A robot gripper keeps each finger square to the work with a parallelogram: a driven crank and, beside it, this passive link. It swings between two 5 mm steel pins, 70 mm apart. One is fixed in the palm, 14 mm from the gripper's centreline, and the other in the finger. Both sit in slots 14.1 mm wide. From shut to open the link turns from 6° inward to 49° outward, and a mirrored twin works across the centreline. The grip is centred 56 mm ahead of the crank's pin in the finger, and can act up to 78 mm ahead. It peaks at 245 N when shut, with the link 15.3 mm from the crank's line, and at 370 N wide open, with 31 mm. Dust, rain and knocks are normal. 120 are needed each year.

When shut, the grip pulls this link with 245 × 56/15.3 = 0.9 kN. That is the worst position: wide open, the pull is 370 × 56/31 = 0.67 kN.

I mill it from 7075 flat bar, 14 mm thick, so it fills the slots with 0.1 mm of play and steadies the finger sideways.

Its width is limited by its twin. Shut, the outer pin is only 6.7 mm from the centreline. At 10 mm wide, the two links pass with 3.4 mm between them; at 14 mm they would collide. Beside a pin hole, 5 × 14 = 70 mm² remain, so the pull gives about 13 MPa, or 18 MPa when the finger's tip alone grips. The rest is reserve for knocks.

The eyes are reamed to 5.03 mm to turn on pins that are held tight in palm and finger. The ends are round about the pins. One edge has a 6.5 mm wide pocket, 5 mm deep.

The part in build123d (millimetres):

```python
"""Finger link."""

import math
from functools import cache
from build123d import *

PIN_PLAY = 0.03


def polar(radius, angle, at=(0, 0)):
    return at[0] + radius * math.cos(math.radians(angle)), at[1] + radius * math.sin(math.radians(angle))


LINK_T = 14
PIN_D = 5
LINK_L = 70


def closed(turns):
    """The face within corners (one point) and arcs (three points), joined by straight lines."""
    edges = []
    for turn, following in zip(turns, turns[1:] + turns[:1]):
        if len(turn) == 3:
            edges.append(Edge.make_three_point_arc(*turn))
        if (Vector(turn[-1]) - Vector(following[0])).length > 1e-6:
            edges.append(Edge.make_line(turn[-1], following[0]))
    return Sketch([Face(Wire(edges))])


def tangent(a, b):
    """The angle at which a band that runs anticlockwise leaves circle a (x, y, r) for circle b."""
    return math.degrees(math.atan2(b[1] - a[1], b[0] - a[0]) - math.acos((a[2] - b[2]) / math.dist(a[:2], b[:2])))


def wrap(circles, grow=0):
    """What a taut band encloses round circles (x, y, r), listed anticlockwise."""
    turns = []
    for k, circle in enumerate(circles):
        meets = tangent(circles[k - 1], circle)
        sweep = (tangent(circle, circles[(k + 1) % len(circles)]) - meets) % 360
        turns.append([polar(circle[2] + grow, meets + sweep * share, circle) for share in (0, 0.5, 1)])
    return closed(turns)


def oblong(a, b, width):
    return wrap([(*a, width / 2), (*b, width / 2)])


def discs(d, points=((0, 0),)):
    with BuildSketch() as sketch:
        with Locations(*points):
            Circle(d / 2)
    return sketch.sketch


def pad(sketch, z0, z1, on=Plane.XY, mode=Mode.ADD):
    extrude(on.offset(min(z0, z1)).location * sketch, abs(z1 - z0), dir=on.z_dir, mode=mode)


def pocket(sketch, z0, z1, on=Plane.XY):
    pad(sketch, z0, z1, on, Mode.SUBTRACT)


def drilled(d, points, z0, z1, on=Plane.XY):
    pocket(discs(d, points), z0, z1, on)


@cache
def make_finger_link():
    with BuildPart() as part:
        pad(oblong((0, 0), (LINK_L, 0), 10), -LINK_T / 2, LINK_T / 2)
        pocket(oblong((14, 0), (38, 0), 6.5), 0, -5, Plane.XZ)
        drilled(PIN_D + PIN_PLAY, [(0, 0), (LINK_L, 0)], -LINK_T / 2, LINK_T / 2)
    return part.part


result = make_finger_link()
```
